- Closes the underside of a servo and holds its circuit board.
- Datum: centre of the 65 × 30 mm outline, z from the underside.
- The metal case above starts at z 4. Its mouth takes a spigot set in 1.25 mm and up to 2 mm high, with a seal cord round it.
- Four 2.5 × 42 mm screws enter from below at (±28.6, ±11.1); tips at z 45, heads 4.8 mm across and 2.1 mm high, each over an O-ring 2.5 × 0.7. Nothing may stand below z 0.
- Board: underside at z 9.5, 1.2 mm thick, two 2.2 × 6.5 mm screws at (1.8, ±10); free spots for support at (18.5, ±8).
- The motor's rear end reaches down to z 2.7 near x −12.3.
- A grommet flange, 9 mm wide, sits inside the +x wall from z 4.9 up.
- Mud, splashes; 30,000 a year; straight-opening moulds.

No gear centre depends on this piece, so it is used as moulded: PA6-GF30 from a two-plate mould, with pins that form the screw holes.

The floor is 1.5 mm thick, which leaves 1.2 mm under the motor. The screws' length puts their head seats at z 3. With 2.1 mm heads they end 0.9 mm inside the underside, in 5.1 mm counterbores in stepped corners. A recess 0.55 mm deep under each head squeezes the 0.7 mm O-ring by about a fifth.

The spigot stands 2 mm into the case and locates the cover. Over 9.4 mm at the cable end it is cut down to z 5, so that the grommet's flange has room.

Two posts, 4.6 mm at the top and tied to the side walls low down, take the board's screws in 1.7 mm pilots. Two slim rests carry the board's far end, so it does not flex on two screws alone.

The part in CadQuery (millimetres):

```python
"""Bottom cover."""

import math
import cadquery as cq

LENGTH, WIDTH, CORNER_R = 65, 30, 1
Z_CASE = 4
DRAFT, EDGE_R, ROOT_R = 0.7, 0.3, 0.5
WALL = 1.8
CASE_WALL, SPIGOT, SPIGOT_H, SPIGOT_R = 1.3, 1.25, 2, 2  # at each seam a spigot, set in from the outside, enters a rebate
SEAM_DEPTH = 1
CORNERS = [(x, y) for x in (-28.6, 28.6) for y in (-11.1, 11.1)]  # case screws
BOTTOM_FLOOR, BOTTOM_WALL, STEP_L, STEP_H = 1.5, 2.4, 6.7, 0.9
Z_CASE_SCREW, CASE_HEAD_D = 3, 5.1
CASE_SCREW_HOLE = 2.8
SMALL_SCREW_LENGTH, SMALL_SCREW_PILOT = 6.5, 1.7
CASE_SEAL_RECESS, CASE_SEAL_DEPTH = 4.15, 0.55  # an O-ring in a recess under a screw's head
GAP = 0.4
POST_D = 4.6
BOARD_T = 1.2
Z_BOARD = 9.5
BOARD_HOLES, BOARD_RESTS = [(1.8, -10), (1.8, 10)], [(18.5, -8), (18.5, 8)]
FLANGE_IN = (1.2, 9)


def rounds(spots, d, z0, z1, draft=0):
    """Posts or holes from z0 up to z1, d across at the top, that widen downward by the draft."""
    r0 = d / 2 + (z1 - z0) * math.tan(math.radians(draft))
    return (
        cq.Workplane("XY", origin=(0, 0, z0))
        .pushPoints(spots)
        .circle(r0)
        .extrude(z1 - z0, taper=draft)
    )


def slab(inset, z0, z1, r=CORNER_R):
    """The case's outline, less inset, drafted from z0 to z1."""
    outline = cq.Sketch().rect(LENGTH - 2 * inset, WIDTH - 2 * inset).vertices().fillet(r)
    return (
        cq.Workplane("XY")
        .placeSketch(outline)
        .extrude(abs(z1 - z0), taper=DRAFT)
        .rotate((0, 0, 0), (1, 0, 0), 0 if z1 > z0 else 180)
        .translate((0, 0, z0))
    )


z_lip = Z_CASE + SPIGOT_H
post_ribs = (
    cq.Workplane("XY", origin=(0, 0, BOTTOM_FLOOR))
    .pushPoints([(x, math.copysign(abs(y) + POST_D / 2, y)) for x, y in BOARD_HOLES])
    .rect(POST_D - GAP, POST_D)
    .extrude(z_lip - BOTTOM_FLOOR, taper=DRAFT)
)
room = (
    slab(BOTTOM_WALL, z_lip, BOTTOM_FLOOR)
    .faces("<Z")
    .edges()
    .fillet(ROOT_R)
    .cut(rounds(CORNERS, CASE_HEAD_D + 2 * CASE_WALL, BOTTOM_FLOOR, z_lip, DRAFT))
    .cut(post_ribs)
)

cover = (
    slab(0, Z_CASE, 0)
    .faces("<Z")
    .edges()
    .fillet(EDGE_R)
    .union(slab(SPIGOT, Z_CASE, z_lip, SPIGOT_R))
    .cut(room)
)

# The corners are stepped and counterbored for the screw heads
steps = (
    cq.Workplane("XY")
    .rarray(LENGTH, WIDTH, 2, 2)
    .box(2 * STEP_L, 2 * STEP_L, STEP_H, centered=(True, True, False))
)
cover = (
    cover.cut(steps)
    .cut(rounds(CORNERS, CASE_HEAD_D, 0, Z_CASE_SCREW))
    .cut(rounds(CORNERS, CASE_SEAL_RECESS, 0, Z_CASE_SCREW + CASE_SEAL_DEPTH))
    .cut(rounds(CORNERS, CASE_SCREW_HOLE, 0, z_lip))
)

# The spigot is lower under the grommet; the board's posts
grommet_gap = cq.Workplane("XY", origin=(LENGTH / 2, 0, Z_CASE + SEAM_DEPTH)).box(
    4 * WALL, FLANGE_IN[1] + GAP, SPIGOT_H, centered=(True, True, False)
)
cover = (
    cover.cut(grommet_gap)
    .union(rounds(BOARD_HOLES, POST_D, BOTTOM_FLOOR, Z_BOARD, DRAFT))
    .union(rounds(BOARD_RESTS, WALL, BOTTOM_FLOOR, Z_BOARD, DRAFT))
    .cut(rounds(BOARD_HOLES, SMALL_SCREW_PILOT, Z_BOARD + BOARD_T - SMALL_SCREW_LENGTH - 1, Z_BOARD))
)

result = cover
```
